This bridge joins two ball slides in a 1U rack drawer and carries its tilting screen. Datum, home: x from the middle, y back from the rack ears, z up from the underside (mm).
- Slide faces x ±209: M4 at z 24, y 335/368; latch pivots at y 440.
- Hinge brackets on z 19 about x ±178.5, y 397: M3 at ±10, ±9.4. Up to 6.2 N·m each.
- Hinge arms, x 201.5–204, axis y 397, z 30: feet rest on z 19, y 325–337, when shut; backs need a stop at 120°.
- Keyboard passes below, top z 15.5. Its tails (from y 419.5, x ±200, up to z 29) must stop here.
- Latch pad, x 108–138, z 32–34, swings 4° down and needs both stops.
- 11 mm grommet x −110, z 28; link standoff, body 5.4, x −105, y 442; spring stud M3 x 123, y 406; cover screws M3 x ±176, y 379, z 25.5.
- 2,000 a year.

The hinges want a low seat and the keyboard's tails want a high roof, so I crank the sheet: floor at z 17 to 19 under the hinges, a riser at y 417 to 419, and a shelf at z 40 to 42 over the tails. The riser's rear face is then the keyboard's stop.

The floor clears the keys by 1.5 mm, so the bracket screws are countersunk from below. In front it is cut away except for two ledges, x 200 to 209, where the arms' feet land. The bend at the top of the riser stops the arms at 120 degrees.

Each hinge twists the bridge with up to 6.2 N·m. The developed section is about 100 mm long, so 2 mm sheet sees roughly 6,200/(100 x 4/3), 47 MPa. S355 carries that easily.

The slide holes are 4.1 mm for M4, close enough to keep both slides level. The four at y 335 and 368 start only 1 mm from the floor's bend, so folding would pull them oval, and 0.07 mm of powder a side would close all six to 3.96 mm, under the screw's 3.98. So I laser them as 3 mm pilots and drill them to 4.1 mm in a jig after coating. The same powder would close the link standoff's 5.4 mm hole to 5.26 mm, and those of the spring stud and the two cover nuts likewise, so these four are masked, with a ring round each, and their parts clinched in afterwards. A 3.6 mm high window in the riser stops the latch both ways. Lasered, folded, clinch holes masked, powder coated, slide holes drilled.

The part in CadQuery (millimetres):

```python
"""Carriage."""

from math import cos, radians, tan
import cadquery as cq

SIDES = (1, -1)  # right, left
PLATE = 2
M3 = 3
DOWEL = 4.1
CLINCH = 4.2
SUNK, WIDE_POST, CABLE_HOLE = (3.2, 5.2), 5.4, 11  # hole and countersink of a flush screw; a wide standoff; a grommet, and a plug end first
FRAME_X = 220.5
INSIDE_X = FRAME_X - PLATE
UPPER = (35, 9.5)
SLIDE_Z = 24
CARRIAGE_SCREWS = (335, 368)
HINGE_Y = 397
CARRIAGE_Z, CARRIAGE_TOP, CARRIAGE_Y = 17, 42, (379, 417, 463)  # y: front lip, riser, rear edge
CARRIAGE_X = INSIDE_X - UPPER[1]
LEDGE_X = 200
LEDGE_Y = 322
BRACKET_X = 178.5
BRACKET_SCREWS = [(x, y) for x in (-10, 10) for y in (-9.4, 9.4)]
ARM_X = 201.5
ARM_T = 2.5
COVER_SCREW = (176, 25.5)
LATCH_Y = 440
LATCH_Z = 32
LATCH_LIFT = 4
LATCH_SPRING_AT = (123, 406)
THUMB_X = (108, 138)
RISER_GROMMET = (-110, 28)
LINK_R = 20
LINK_Y = 482
UPPER_PIVOT = (-105, LINK_Y - 2 * LINK_R)


def span(middle, size):
    return middle - size / 2, middle + size / 2


def block(x, y, z):
    """A box between two x, two y and two z."""
    size = [b - a for a, b in (x, y, z)]
    return cq.Workplane("XY").box(*size, centered=False).translate((x[0], y[0], z[0]))


def fold(axis, points, t, ends):
    """Sheet whose middle follows the points, bent about lines along an axis, from end to end."""
    if axis == "X":
        plane = cq.Workplane("YZ", origin=(min(ends), 0, 0))
    else:
        plane = cq.Workplane("XZ", origin=(0, max(ends), 0))
    points = [cq.Vector(*point) for point in points]
    lefts = [cq.Vector(a.y - b.y, b.x - a.x).normalized() for a, b in zip(points, points[1:])]
    corners = [
        (point, (a + b) * (t / 2 / (1 + a.dot(b))), a.cross(b).z)
        for point, a, b in zip(points, lefts[:1] + lefts, lefts + lefts[-1:])
    ]
    outline = [point - mitre for point, mitre, _ in corners] + [point + mitre for point, mitre, _ in corners[::-1]]
    section = cq.Sketch().polygon([(p.x, p.y) for p in outline + outline[:1]])
    for point, mitre, turn in corners[1:-1]:
        for s in SIDES:
            corner = cq.selectors.NearestToPointSelector((point + mitre * s).toTuple())
            section = section.reset().vertices(corner).fillet(t + (t if s * turn < 0 else 0))
    return plane.placeSketch(section.reset()).extrude(abs(ends[1] - ends[0]))


def latch_drop(y):
    """The height of the pressed latch's underside, where it passes y."""
    a = radians(LATCH_LIFT)
    return SLIDE_Z + (LATCH_Z - SLIDE_Z) / cos(a) - (LATCH_Y - y) * tan(a)


t, (front, riser, rear) = PLATE, CARRIAGE_Y
low, high, x = CARRIAGE_Z + t / 2, CARRIAGE_TOP - t / 2, CARRIAGE_X - t / 2

carriage = (
    fold("X", [(front + 4, low), (riser + t / 2, low), (riser + t / 2, high), (rear, high)], t, span(0, 2 * (ARM_X + ARM_T)))
    .union(fold("Y", [(-x, 35), (-x, low), (x, low), (x, 35)], t, (LEDGE_Y, riser - 2 * t)))
    .cut(block((-LEDGE_X, LEDGE_X), (LEDGE_Y, front + 4), span(low, t)))
    .union(fold("Y", [(-x, 18), (-x, high), (x, high), (x, 18)], t, (riser + 3 * t, rear)))
)
for s in SIDES:  # lips for the hinge covers
    carriage = carriage.union(
        fold("X", [(front + t / 2, COVER_SCREW[1] + 4.5), (front + t / 2, low), (front + 5, low)], t, (s * 150, s * 194))
    )

cover_holes = (
    cq.Workplane("XZ", origin=(0, front, 0))
    .pushPoints([(s * COVER_SCREW[0], COVER_SCREW[1]) for s in SIDES])
    .circle(CLINCH / 2)
    .extrude(4, both=True)
)
slide_holes = (
    cq.Workplane("YZ")
    .pushPoints([(y, SLIDE_Z) for y in (*CARRIAGE_SCREWS, LATCH_Y)])
    .circle(DOWEL / 2)
    .extrude(FRAME_X, both=True)
)
carriage = carriage.cut(cover_holes).cut(slide_holes)

for s in SIDES:  # countersunk from below
    underside = cq.Plane(origin=(s * BRACKET_X, HINGE_Y, CARRIAGE_Z), xDir=(1, 0, 0), normal=(0, 0, -1))
    carriage = carriage.copyWorkplane(cq.Workplane(underside)).pushPoints(BRACKET_SCREWS).cskHole(*SUNK, 90)

pivot_hole = cq.Workplane("XY", origin=(*UPPER_PIVOT, high)).circle(WIDE_POST / 2).extrude(4, both=True)
spring_hole = cq.Workplane("XY", origin=(*LATCH_SPRING_AT, low)).circle(M3 / 2).extrude(4, both=True)
cable_hole = (
    cq.Workplane("XZ", origin=(RISER_GROMMET[0], riser, RISER_GROMMET[1]))
    .circle(CABLE_HOLE / 2)
    .extrude(4, both=True)
)
window = block((THUMB_X[0] - 1, THUMB_X[1] + 1), span(riser, 4), (latch_drop(riser), LATCH_Z + t))  # this window stops the latch both ways
carriage = carriage.cut(pivot_hole).cut(spring_hole).cut(cable_hole).cut(window)

result = carriage
```
